The elbow of a small robot arm is a printed plastic fork round a link, with an M6 bolt through both, and the bolt has to clamp the link's bearings without squeezing the fork. One prong is 6 mm thick, and the other 8 mm but sunk to 6 mm for the bolt's washer; each has a 9 mm reamed hole, and its inner face stands 0.9 mm from the bearing, whose inner ring is 8.2 mm outside; the ring round it turns and mustn't be touched. The bolt pulls with about 2,500 N, the fork's printed width varies, and the link must slide in between the prongs before anything bridges the gap; with one piece in each prong, 200 a year are needed.

I want metal all the way from the bolt's head to the bearing, and I want it to fit whatever width the fork prints at. A plain bush pressed in from outside, after the link is in place, does both: it is pushed on until it meets the inner ring.

It is turned from brass bar, 6.9 mm long, to cross the 6 mm prong and the 0.9 mm gap. The outside is 9.05 mm, 0.05 mm over the hole, so it grips but can still be moved. A 0.4 mm chamfer leads it in and also narrows its end to 8.25 mm, so it bears on the inner ring and not on its neighbour. With the 6.1 mm bore chamfered too, about 21 mm² carries the 2,500 N, or some 120 MPa.

The part in CadQuery (millimetres):

```python
"""Elbow bush."""

import cadquery as cq

LEAD = 0.4                                  # lead-in of seats and bores
FLANGE_T = 1.1                              # flange thickness of the F686 bearing
PRESS = 0.05                                # interference of a bearing, bush or spindle in its reamed seat
BUSH_SEAT = 9                               # reamed for the bushes of the M6 pivots
UPPER_NEAR = 7
FORK_OUT = 15
SPACER_EDGE = 0.15

d, hole, length = BUSH_SEAT + PRESS, 6.1, FORK_OUT - UPPER_NEAR - FLANGE_T

result = (
    cq.Workplane("XY")
    .circle(d / 2)
    .extrude(length)
    .faces(">Z")
    .edges()
    .chamfer(LEAD)
    .faces(">Z")
    .workplane()
    .hole(hole)
    .faces(">Z")
    .edges(cq.selectors.RadiusNthSelector(0))
    .chamfer(SPACER_EDGE)
)
```
